Needed: the rear housing of a small servo motor, over its encoder, to IP65. Depths run back from its mouth; x and y from the motor's axis, seen from the shaft end with y up.

- Mouth: meets a 40 mm square bracket with 7.5 mm grooves at 135° and 315°, across a 0.65 mm gap that holds a flat gasket. The gasket must not be crushed further.
- The bracket has M2 threads at ±(17.6, 11.8), for 35 mm screws with heads 4 across and 1.6 high. Tie bolts lie at ±(15.2, 15.2).
- Inside: the bracket's round platform, 34 across, to depth 2.15; encoder 32.6 across to depth 14.3; its folded lead, near the middle, to 28.4.
- Cable socket on the +y side: seat at y = 23, centre x = 5.8, depth 20.55; base 13.4 along by 17 across; spigot 5 x 12.4 with a 1 mm O-ring; two M2 screws 4.8 along and 6.6 across from its centre, one toward the mouth and +x, the other opposite.
- Depth 40 at most. The housing must be earthed.
- 100,000 a year.

A closed box with a side pad, needed in quantity, is a die casting in A380. One slide forms the pad. Walls are 1.6 mm at the mouth and thicken a little with the core's draft. The floor is 1.6 mm and the depth 30.65 mm, which leaves about 0.7 mm behind the folded lead.

Corner blocks carry the screws and press the gasket inward of them and of the tie bolts. Each block is cored by a tapered hole 17.5 mm deep to shorten a thick lump; about 11.5 mm behind the hole stays solid and may hold pores. The screw holes are drilled through that metal, outside the gasket and less than 3 mm from the inside, so a pore could let water in. The drilled castings must be leak-tested before coating, and any that leak impregnated. A 0.65 mm land round each screw seats on the bracket and limits the squeeze.

The two rear corners with screws step down by 1.6 mm. With a 0.1 mm spot face, the screw heads end just below the back. The spot faces are cut after coating, so the screws earth the cover.

The pad's 0.8 mm recess squeezes the O-ring by a fifth. The socket's screws lie outside that seal, so their holes stop 3.65 mm deep, with at least 1.6 mm of metal left below.

The model, in build123d:

```python
"""Encoder cover."""

import functools
import math
from build123d import *

SQUARE = 40
CORNER_R = 2
GROOVE = 7.5  # way for the mounting screws, in two opposite corners
GROOVE_R = 4
GROOVE_EDGE_R = 1.1
CORE_DRAFT = 3  # degrees, on the steps, pad, window, seal recess and lands
CAST_R = 0.6  # half of it rounds the edge of the floor inside
M2 = 2
BODY_L = 82.5
FLANGE_T = 7.5
FRAME_L = 35
BAND_L = 8.7
GASKET_GAP = 0.65
Z_FRAME = -FLANGE_T
Z_BAND = Z_FRAME - FRAME_L
Z_GASKET = Z_BAND - BAND_L
Z_COVER = Z_GASKET - GASKET_GAP
COVER_L = BODY_L + Z_COVER
COVER_INSET, COVER_DRAFT, COVER_EDGE_R = 0.05, 0.6, 0.6
COVER_WALL, COVER_CORE_DRAFT = 1.6, 1.5
COVER_SCREW_AT = (17.6, 11.8)
COVER_HOLE = 2.5
STEP_AT, STEP_H, STEP_R = (13.6, 5.9), 1.6, 3  # the steps for the screw heads
COVER_BOSS, COVER_CHORD = (11.2, 8.3), 17.3  # a corner block presses the gasket inward of screw and tie bolt
COVER_CORING_AT, COVER_CORING_D, COVER_CORING_L = (15.4, 16), 4.6, 17.5
LAND_D, LAND_FLAT = 3.6, 1.2  # a land at each screw seats on the bracket and limits the gasket's squeeze
SPOT_D, SPOT_H = 4.2, 0.1  # bare seats, through which the screws earth the cover
PAD_L, PAD_W, PAD_H, PAD_R, PAD_EDGE_R = 16.2, 19.6, 3, 3, 0.7
PAD_X, Z_PAD = 5.8, -72.4
WINDOW_L, WINDOW_W = 5, 12.4
SEAL_SEAT_W = 1.3
SEAL_SEAT_H = 0.8
SOCKET_THREAD_L = 3.65  # blind, since the screws stand outside the seal
SOCKET_HOLES = (4.8, 6.6)  # one screw, from the pad's centre toward the mouth and toward +x; the other is opposite
UP = (Align.CENTER, Align.CENTER, Align.MIN)
DOWN = (Align.CENTER, Align.CENTER, Align.MAX)


def lean(height, angle):
    return height * math.tan(math.radians(angle))


def both(x, y):
    return [(x, y), (-x, -y)]


COVER_HOLES = both(*COVER_SCREW_AT)


def drafted(section, amount, angle, plane=Plane.XY):
    """A flat section laid on a plane and extruded, narrowing by the draft angle as it goes."""
    with BuildPart() as prism:
        extrude(section, amount, dir=(0, 0, 1))
        draft([f for f in prism.faces() if abs(f.normal_at().Z) < 0.01], Plane.XY if amount > 0 else Plane.XY.reverse(), angle)
    return plane * prism.part


def rectangle(x, y, radius):
    with BuildSketch() as face:
        RectangleRounded(x, y, radius)
    return face.sketch


def stadium(x, y):
    with BuildSketch() as face:
        SlotOverall(y, x, rotation=90)
    return face.sketch


def body_section(inset=0.0):
    """The square with its two screw grooves."""
    half, wall = SQUARE / 2 - inset, SQUARE / 2 - GROOVE - inset
    corners = [(half, half, CORNER_R), (-wall, half, GROOVE_EDGE_R), (-wall, wall, GROOVE_R + inset), (-half, wall, GROOVE_EDGE_R)]
    corners += [(-x, -y, r) for x, y, r in corners]
    return rounded_polygon(corners)


def rounded_polygon(corners):
    """A face through (x, y, radius) corners."""
    with BuildSketch() as face:
        Polygon(*[c[:2] for c in corners], align=None)
        for x, y, r in corners:
            if r:
                fillet(face.vertices().sort_by_distance((x, y, 0))[0], r)
    return face.sketch


PAD_TOP = Plane(origin=(PAD_X, SQUARE / 2 + PAD_H, Z_PAD - Z_COVER), x_dir=(0, 0, 1), z_dir=(0, 1, 0))


def cover_room():
    """The cover's inside: an even wall, a block in each screw's corner, and a floor under each step."""
    half, wall = SQUARE / 2 - COVER_INSET - COVER_WALL, SQUARE / 2 - GROOVE - COVER_INSET - COVER_WALL
    (bx, by), chord = COVER_BOSS, COVER_CHORD * math.sqrt(2)
    corners = [(half, by, 1.1), (chord - by, by, 2), (bx, chord - bx, 2), (bx, half, 1.2),
               (-wall, half, 1.2), (-wall, wall, GROOVE_R + COVER_INSET + COVER_WALL), (-half, wall, 1.2)]
    with BuildPart() as room:
        add(drafted(rounded_polygon(corners + [(-x, -y, r) for x, y, r in corners]), COVER_WALL - COVER_L, COVER_CORE_DRAFT))
        fillet(room.edges().group_by(Axis.Z)[0], CAST_R / 2)
        add(cover_steps(COVER_WALL), mode=Mode.SUBTRACT)
    return room.part


def cover_steps(more=0.0):
    step = drafted(rectangle(SQUARE + 2 * more, SQUARE + 2 * more, STEP_R + more), -2 * STEP_H - more, -CORE_DRAFT, Plane.XY.offset(STEP_H + more - COVER_L))
    with BuildPart() as steps:
        with Locations(both(STEP_AT[0] + SQUARE / 2, STEP_AT[1] + SQUARE / 2)):
            add(step)
    return steps.part


def cover_window():
    return drafted(stadium(WINDOW_L + 0.3, WINDOW_W + 0.3), -PAD_H - 2 * COVER_WALL, CORE_DRAFT, PAD_TOP)


def cover_corings():
    with BuildPart() as corings:
        with Locations(both(*COVER_CORING_AT)):
            Cone(COVER_CORING_D / 2 - lean(COVER_CORING_L, COVER_CORE_DRAFT), COVER_CORING_D / 2, COVER_CORING_L, align=DOWN)
        fillet(corings.edges().group_by(Axis.Z)[0], 1)
    return corings.part


def land_section(more=0.0):
    """Round a cover screw, and flat toward the outside, which leaves the gasket a web there."""
    with BuildSketch() as lands:
        with Locations(COVER_HOLES):
            Circle(LAND_D / 2 + more)
        Rectangle(2 * (COVER_SCREW_AT[0] + LAND_FLAT + more), SQUARE, mode=Mode.INTERSECT)
    return lands.sketch


@functools.cache
def cover_casting():
    with BuildPart() as cover:
        add(drafted(body_section(COVER_INSET), -COVER_L, COVER_DRAFT))
        fillet(cover.edges().group_by(Axis.Z)[0], COVER_EDGE_R)
        add(cover_steps(), mode=Mode.SUBTRACT)
        add(drafted(rectangle(PAD_L, PAD_W, PAD_R), -PAD_H - 1, -CORE_DRAFT, PAD_TOP))
        fillet(cover.edges().group_by(Axis.Y)[-1], PAD_EDGE_R)
        add([cover_room(), cover_corings()], mode=Mode.SUBTRACT)
        add([drafted(land, GASKET_GAP, CORE_DRAFT) for land in land_section().faces()])
        add(drafted(stadium(WINDOW_L + 2 * SEAL_SEAT_W, WINDOW_W + 2 * SEAL_SEAT_W), -SEAL_SEAT_H, CORE_DRAFT, PAD_TOP), mode=Mode.SUBTRACT)
        add(cover_window(), mode=Mode.SUBTRACT)
    return cover.part


@functools.cache
def make_encoder_cover():
    """Origin in its mouth, on the motor's axis, with z toward the shaft end, so that depths are negative."""
    with BuildPart() as cover:
        add(cover_casting())
        with Locations(COVER_HOLES):
            Hole(COVER_HOLE / 2)
        with Locations([(x, y, STEP_H - COVER_L) for x, y in COVER_HOLES]):
            Cylinder(SPOT_D / 2, SPOT_H, align=UP, mode=Mode.SUBTRACT)
        with Locations(PAD_TOP), Locations(both(*SOCKET_HOLES)):
            Cylinder(M2 / 2, SOCKET_THREAD_L, align=DOWN, mode=Mode.SUBTRACT)
    return cover.part


result = make_encoder_cover()
```
